Inside the base of a robot arm, the cable bundle twists each time the first axis turns. This part holds the bundle's clamp, so that the twist never reaches the plugs. Datum: the first axis, and the base's mounting face.

- Fixed to the inside of a 4 mm steel plate, 235 mm from the axis
- Clamp: 50 mm long, two M6 screws 33 mm apart across the bundle, centred 45 mm from the axis; its seat is 32 mm above the mounting face
- A socket's body begins 38 mm above that face
- The bracket goes in with the plate, through an opening from 16 to 172 mm high and 138 mm wide, which the plate closes from outside
- A hard pull on the bundle: 200 N
- Dry and closed in
- 4 a year

There is only a thin gap to work in: above 16 mm for the opening, and below 32 mm for the clamp's seat. A flat tongue fits. At 12 mm thick it lies between 20 and 32 mm, so it clears the opening by 4 mm and the socket by 6. That thickness also gives each M6 screw two diameters of thread.

It is cut from S235 plate, tapped in a jig and welded to the steel plate, so no screws are needed in a place nobody can reach.

The tongue is 206 mm long. It tapers from 90 mm at the weld to 64 mm at the tip, which is still wider than the 50 mm clamp. A pull of 200 N at 190 mm bends the root with 18 MPa. The tip's corners are rounded by 6 mm, since the loose wires pass there. Its upper and lower edges, left sharp from the cut, could chafe the wires: they are broken by 1 mm round the tip and along both sides, before the tongue is welded on.

CAD program (CadQuery, mm):

```python
"""Cable bracket. Reaches from the connector plate to the first axis, and keeps the harness's twist off the plugs."""

import cadquery as cq

BASE_LEAD = 25
CLAMP_GROUPS = {12: (37, 20, 27), 18: (42, 26, 33), 25: (50, 33, 36), 32: (59, 40, 42), 54: (86, 66, 66)}  # length, centres, height; DIN 3015-1, by largest bore
BASE_BOX_X = -235
BASE_CLAMP = (-45, 0, 32)


def clamp_size(bore):
    return next(size for largest, size in CLAMP_GROUPS.items() if bore <= largest)


x, _, top = BASE_CLAMP
length, centres, height = clamp_size(BASE_LEAD)
bracket = (
    cq.Workplane("XY", origin=(0, 0, top - 12))
    .polyline([(BASE_BOX_X, -45), (x + 16, -32), (x + 16, 32), (BASE_BOX_X, 45)])
    .close()
    .extrude(12)
    .edges("|Z and >X")
    .fillet(6)
    .faces("|Z")
    .edges("not <X")
    .chamfer(1)  # the wires twist past them; the root stays square for the weld
    .faces(">Z")
    .workplane(origin=BASE_CLAMP)
    .rarray(1, centres, 1, 2)
    .hole(6)  # a thread at its major diameter
)

result = bracket
```
